The small front wheels of a robotic mower drive and steer, and they often turn on the spot on wet grass. They need a tyre without air. Datum: the wheel's axis and middle plane.

- The rim's seat is 92 mm across, tapering slightly inward, between an outer flange of 96 mm at +42 mm and an inner one of 96 mm, 3 mm wide, at -42.
- Four half-round keys along the seat stand about 1.8 mm proud, at 90 degrees.
- The rolling radius must be 61 mm, to match the rear wheels' speed.
- The steering arm passes 70 mm above the axis and 58 mm inboard.
- Load 54 N, 162 N in a knock; drive torque up to 4 N m.
- Staff must be able to change it without glue.

It sees sun, mud and fertiliser. 3,000 a year.

No glue and no air means that the tyre holds by its own stretch. It is moulded in EPDM, which stands sun and weather. Its bore is about 90 mm on a 92 mm seat, so it grips with 2% of stretch. To fit it, staff pull it over the 96 mm inner flange, which needs up to 9%.

Stretch alone might slip in the wet, so four grooves in the bore take the rim's keys. At 4 N m they share 4 / 0.0465 = 86 N, only about 0.15 MPa on the rubber.

The body is 84 mm wide and about 13 mm thick at its middle, thinning to about 7 mm at its outer edge. Its crown is slightly round, so a wheel that turns on the spot scrubs mostly on its middle.

Six rows of 16 low blocks give grip, up to 3 mm high; taller ones would tear turf when steering. Their flanks lean 27 degrees, which helps a tread mould in four segments to draw. The blocks at a segment's ends still stand at least 34 degrees off its draw, so they are undercut by about 0.4 mm or more, and the soft rubber must give that much.

The part in CadQuery (millimetres):

```python
"""Front tyre."""

import math
import cadquery as cq

SIDES = (1, -1)
FRONT_STRETCH = 0.02
SMALL_TYRE_R, SMALL_TYRE_HALF, BLOCKS, BLOCK_H = 58, 42, 16, 3
SMALL_RIM_R = 46
SMALL_LIP, SMALL_KEY = (48, 3), (44, 6)  # radius and width of the rim's inner flange, and of the four keys that drive the tyre


def slope(degrees):
    return math.tan(math.radians(degrees))


def tread_block(width, length, height, dimple=None, flank=14):
    """A block that stands on Z = 0, rooted below it."""
    spread = 2 * slope(flank) * (height + 3)
    block = (
        cq.Workplane("XY", origin=(0, 0, -3))
        .rect(width + spread, length + spread)
        .workplane(offset=height + 3)
        .rect(width, length)
        .loft(ruled=True)
    )
    if dimple:
        low, high = 2 * (dimple + 0.3), 2 * (dimple - 0.3)
        block = block.cut(
            cq.Workplane("XY", origin=(0, 0, height - 0.8))
            .rect(width - low, length - low)
            .workplane(offset=1.8)
            .rect(width - high, length - high)
            .loft(ruled=True)
        )
    return block.val()


def on_tread(angle, radius, z, lean=0):
    return cq.Location((0, 0, 0), (0, 0, 1), angle) * cq.Location((radius, 0, z), (0, 1, 0), 90 - lean)


def tyre_keys(shrink=0):
    tip, draft = SMALL_LIP[1] - SMALL_TYRE_HALF - 1, 0.55
    length = SMALL_TYRE_HALF - tip
    key = cq.Solid.makeCone(SMALL_KEY[1] / 2, SMALL_KEY[1] / 2 + length * slope(draft), length, cq.Vector(0, 0, tip))
    return cq.Workplane("XY").polarArray(SMALL_KEY[0] * (1 - shrink), 0, 360, 4, rotate=False).eachpoint(key)


def tyre_body(r, half, bore):
    """The carcass, with rounded shoulders and a crowned tread."""
    lip, lip_w = SMALL_LIP
    shoulder, crown = r - 5.6, r + 2.8
    rise = math.atan2(crown - shoulder, half)
    shoulder_reach = 4 * math.tan((math.pi / 2 - rise) / 2)
    crown_reach = 140 * math.tan(rise)
    side_x, side_z = shoulder + shoulder_reach * math.sin(rise), half - shoulder_reach * math.cos(rise)
    crown_x, crown_z = crown - crown_reach * math.sin(rise), crown_reach * math.cos(rise)
    return (
        cq.Workplane("XZ")
        .moveTo(bore - 0.8, lip_w - half)
        .lineTo(lip, lip_w - half)
        .lineTo(lip + 0.2, -half)
        .lineTo(shoulder - shoulder_reach, -half)
        .tangentArcPoint((side_x, -side_z), relative=False)
        .lineTo(crown_x, -crown_z)
        .tangentArcPoint((crown_x, crown_z), relative=False)
        .lineTo(side_x, side_z)
        .tangentArcPoint((shoulder - shoulder_reach, half), relative=False)
        .lineTo(bore, half)
        .close()
        .revolve(360, (0, 0, 0), (0, 1, 0))
    )


def make_front_tyre():
    pitch, half, r, bore = 360 / BLOCKS, SMALL_TYRE_HALF, SMALL_TYRE_R, SMALL_RIM_R * (1 - FRONT_STRETCH) - 0.1
    flank = 27  # helps four mould segments draw; at their ends the rubber must give a little
    wide = tread_block(9, 8.5, BLOCK_H, None, flank)
    narrow = tread_block(10, 7.5, BLOCK_H, 1.6, flank)
    edge = tread_block(6.5, 8, BLOCK_H - 0.5, None, flank)
    rows = [
        (wide, 0.04, r, -7.8, -2),
        (wide, -0.04, r, 7.8, 2),
        *[(narrow, 0.5, r - 1.7, s * 22, s * 9) for s in SIDES],
        *[(edge, 0, r - 3.9, s * 36.3, s * 17) for s in SIDES],
    ]
    blocks = [
        block.moved(on_tread((k + shift) * pitch, radius, z, lean))
        for block, shift, radius, z, lean in rows
        for k in range(BLOCKS)
    ]
    tyre = tyre_body(r, half, bore).cut(tyre_keys(FRONT_STRETCH))
    return tyre.union(cq.Workplane("XY").newObject(blocks))


result = make_front_tyre()
```
